We need the left side cover of a pallet wrapping robot's chassis. It shields the drive wheel and carries one leg of the bumper. 150 a year, for dry halls.

Datum: x left from the midline, y rearward from the nose, z up from the floor.

- Chassis plate: top z 166, edge x 212. M8 threads at x 197, y 250, 372, 540 and 848; an M8 rod rises at y 432.
- Battery tray: side at x 180.
- Wheel: 250 across, 60 wide, middle at x 252, y 700, z 125. Its shaft ends at x 303.
- Bumper leg: lies on a face at x 310, with M8 screws at y 367.5, z 73 and 127. It pushes rearward with 150 N.
- Lashing stud: M10 at y 457, z 68.
- Rear panel: front face y 880, M6 screw at x 245, z 191.
- A steering arm, top at z 42, sweeps underneath; keep clear of it back to y 640.

Stay 30 mm off the floor.

One sheet can reach all these faces, so I laser cut it from 4 mm S235 and fold it three times. No tool is needed at 150 a year.

- The top flange lies on the chassis plate from x 182, just clear of the battery tray. A tongue runs forward to the screw at y 250.
- The outer wall stands at x 306 to 310, 3 mm outside the shaft's end, and reaches down to z 35. The bumper leg lies flat on it.
- The rear edge folds inward at y 890 and closes the back of the wheel's space.
- A 70 mm tab folds up to y 880 with a clinched M6 nut for the rear panel.

The wheel comes up through the flange. At z 166 it is 236 mm long, so the opening is 250 x 71 mm and leaves 7 mm at each end. From the front to y 650 the wall stops at z 48, which is 6 mm above the arm. Beside the wheel the wall has no openings: even a 9 mm slot lets a finger in, and ISO 13857 asks for 80 mm behind such a slot, but the wheel turns 28 mm behind the wall's outer face and its shaft's end only 7 mm. The edges are brushed before powder coating.

The part in CadQuery (millimetres):

```python
"""Skirt left."""

import cadquery as cq

CLEAR = {3: 3.4, 4: 4.5, 5: 5.5, 6: 6.6, 8: 9, 10: 11, 12: 13.5}  # ISO 273 medium
CLINCH = {3: 4.2, 4: 5.4, 5: 6.4, 6: 8.7}  # holes for self-clinching nuts, which give thin sheet its threads
EDGE_BREAK = 0.3  # sheet and plate that a hand meets have their cut edges brushed; small holes are filled by a screw or grommet
PLATE_Z, PLATE_T = 146, 20
PLATE_TOP = PLATE_Z + PLATE_T
SKIRT_X, SKIRT_T, SKIRT_Z = 310, 4, 35
SKIRT_Y = (350, 890)
SKIRT_SCREW_X, SKIRT_SCREW_Y = 197, (250, 372, 540, 848)
STUD_AT = (457, 68)
HOOD_TAB = (245, 191)  # x and z of the rear panels' lower screws
HOOP_Z = 100
CLAMP_W = 35
CLAMP_BOLT = 27
CLAMP_Y = SKIRT_Y[0] + CLAMP_W / 2
AXLE_Y = 700
WHEEL_D = 250
WHEEL_W = 60
WHEEL_X = 222
BODY_L = 880
SILL = PLATE_TOP + SKIRT_T
BLOCK_Z = 42
BATTERY_Y = 432

BEND = 2 * SKIRT_T  # outer radius of the folds; the inner one is the sheet's thickness


def is_cut_edge(edge):
    """True for the edges round the outline and the wheel opening, on both sides of the sheet."""
    if edge.geomType() == "CIRCLE":
        return True
    # straight edges centred on these values run along a fold or through the sheet
    folds = (
        (SKIRT_X - BEND,),
        (SKIRT_Y[1] - BEND, BODY_L - BEND),
        (SILL - BEND, PLATE_TOP + BEND),
    )
    middles = (
        (SKIRT_X - SKIRT_T / 2,),
        (SKIRT_Y[1] - SKIRT_T / 2, BODY_L - SKIRT_T / 2),
        (SILL - SKIRT_T / 2,),
    )
    return not any(
        abs(value - v) < 1e-3
        for value, fold, middle in zip(edge.Center().toTuple(), folds, middles)
        for v in fold + middle
    )


# the left skirt is cut away for the steering arm at full lock
inner, wall = SKIRT_SCREW_X - 15, (SKIRT_X - SKIRT_T, SKIRT_X)
flange_end = BODY_L - 14

# side wall and top flange
skirt = (
    cq.Workplane("XZ", origin=(0, SKIRT_Y[0], 0))
    .moveTo(SKIRT_X, SKIRT_Z)
    .lineTo(SKIRT_X, SILL - BEND)
    .tangentArcPoint((SKIRT_X - BEND, SILL), relative=False)
    .lineTo(inner, SILL)
    .lineTo(inner, PLATE_TOP)
    .lineTo(SKIRT_X - BEND, PLATE_TOP)
    .tangentArcPoint((wall[0], SILL - BEND), relative=False)
    .lineTo(wall[0], SKIRT_Z)
    .close()
    .extrude(-(flange_end - SKIRT_Y[0]))
)

# rear return
rear = (
    cq.Workplane("XY", origin=(0, 0, SKIRT_Z))
    .moveTo(SKIRT_X, flange_end)
    .lineTo(SKIRT_X, SKIRT_Y[1] - BEND)
    .tangentArcPoint((SKIRT_X - BEND, SKIRT_Y[1]), relative=False)
    .lineTo(WHEEL_X + 3, SKIRT_Y[1])
    .lineTo(WHEEL_X + 3, SKIRT_Y[1] - SKIRT_T)
    .lineTo(SKIRT_X - BEND, SKIRT_Y[1] - SKIRT_T)
    .tangentArcPoint((wall[0], SKIRT_Y[1] - BEND), relative=False)
    .lineTo(wall[0], flange_end)
    .close()
    .extrude(SILL - 12 - SKIRT_Z)
)

# upright tab for the hood
tab_top = HOOD_TAB[1] + 15
tab = (
    cq.Workplane("YZ", origin=(HOOD_TAB[0] - 35, 0, 0))
    .moveTo(flange_end, PLATE_TOP)
    .lineTo(BODY_L - BEND, PLATE_TOP)
    .tangentArcPoint((BODY_L, PLATE_TOP + BEND), relative=False)
    .lineTo(BODY_L, tab_top)
    .lineTo(BODY_L - SKIRT_T, tab_top)
    .lineTo(BODY_L - SKIRT_T, PLATE_TOP + BEND)
    .tangentArcPoint((BODY_L - BEND, SILL), relative=False)
    .lineTo(flange_end, SILL)
    .close()
    .extrude(70)
)

# front tongue of the top flange
tongue_y = SKIRT_SCREW_Y[0] - 15
tongue = cq.Workplane("XY", origin=(inner, tongue_y, PLATE_TOP)).box(
    WHEEL_X + 10 - inner, SKIRT_Y[0] - tongue_y, SKIRT_T, centered=False
)

skirt = skirt.union(rear).union(tab).union(tongue)

# wheel opening
skirt = skirt.cut(
    cq.Workplane("XY", origin=(WHEEL_X + WHEEL_W / 2 - 0.5, AXLE_Y, PLATE_TOP))
    .rect(WHEEL_W + 11, WHEEL_D)
    .extrude(SKIRT_T)
    .edges("|Z")
    .fillet(8)
)

# steering arm clearance
skirt = skirt.cut(
    cq.Workplane("YZ", origin=(wall[0], 0, 0))
    .polyline([(300, 0), (665, 0), (665, SKIRT_Z), (650, BLOCK_Z + 6), (300, BLOCK_Z + 6)])
    .close()
    .extrude(SKIRT_T)
)

skirt = skirt.edges().filter(is_cut_edge).chamfer(EDGE_BREAK)

# screw, clamp, stud and clinch nut holes
skirt = (
    skirt.cut(
        cq.Workplane("XY", origin=(0, 0, SILL))
        .pushPoints([(SKIRT_SCREW_X, y) for y in (*SKIRT_SCREW_Y, BATTERY_Y)])
        .circle(CLEAR[8] / 2)
        .extrude(-SKIRT_T)
    )
    .cut(
        cq.Workplane("YZ", origin=(SKIRT_X, 0, 0))
        .pushPoints([(CLAMP_Y, HOOP_Z + CLAMP_BOLT), (CLAMP_Y, HOOP_Z - CLAMP_BOLT)])
        .circle(CLEAR[8] / 2)
        .extrude(-SKIRT_T)
    )
    .cut(
        cq.Workplane("YZ", origin=(SKIRT_X, 0, 0))
        .pushPoints([STUD_AT])
        .circle(CLEAR[10] / 2)
        .extrude(-SKIRT_T)
    )
    .cut(
        cq.Workplane("XZ", origin=(0, BODY_L, 0))
        .pushPoints([HOOD_TAB])
        .circle(CLINCH[6] / 2)
        .extrude(SKIRT_T)
    )
)

result = skirt
```
